- Job: hold the two side plates of a quadcopter's arm parallel, at three places along the arm.
- The plates' inner faces are 27 mm apart. Each plate is 1.5 mm thick with a 3.2 mm hole on the spacer's axis.
- The frame's common screw is M3 x 8, with a 0.5 mm washer under its head, tightened to 0.5 N m.
- A speed controller lies between the plates; its rounded corner comes within 2.67 mm of the middle spacer's axis.
- Rotor thrust runs along the plates, so screw tension is the main load, plus knocks in crashes.
- Outdoors, dry. Needed: 4,800 a year.

Length is the size that matters most, and a lathe faces it accurately on round bar. I use 6061-T6 aluminium, anodised, 27 mm long and 5 mm in diameter. A 6 mm bar would run into the speed controller; 5 mm leaves about 0.17 mm.

The screw reaches 8 - 0.5 - 1.5 = 6 mm into each end, so the M3 thread is 7.5 mm deep in a 9.5 mm drilling. The two holes leave solid metal between them. At 0.5 N m the screw pulls about 0.5/(0.2 x 0.003) = 830 N. The 12.6 mm² of metal round the thread then sees 66 MPa, well within the alloy. A 0.3 mm chamfer breaks each outer edge.

CAD program (build123d, mm):

```python
"""Arm spacer."""

import math
from build123d import *

SPACER_D = 5
SPACER_THREAD, SPACER_DRILL, M3_CORE = 7.5, 9.5, 2.5
SPACER_CHAMFER = 0.3
ARM_INSIDE = 27
ON_BASE = (Align.CENTER, Align.CENTER, Align.MIN)


def tan(angle):
    return math.tan(math.radians(angle))


def end_holes(length):
    """The section of an M3 hole in each end of a bar that stands on z = 0."""
    point = M3_CORE / 2 / tan(59)
    with BuildSketch(Plane.XZ) as holes:
        Polygon((0, 0), (1.7, 0), (1.5, 0.2), (1.5, SPACER_THREAD), (M3_CORE / 2, SPACER_THREAD), (M3_CORE / 2, SPACER_DRILL), (0, SPACER_DRILL + point), align=None)
        mirror(about=Plane.XZ.offset(-length / 2))
    return holes.sketch


length = ARM_INSIDE

with BuildPart() as post:
    Cylinder(SPACER_D / 2, length, align=ON_BASE)
    chamfer(post.edges().filter_by(GeomType.CIRCLE), SPACER_CHAMFER)
    revolve(end_holes(length), Axis.Z, mode=Mode.SUBTRACT)

result = post.part
```
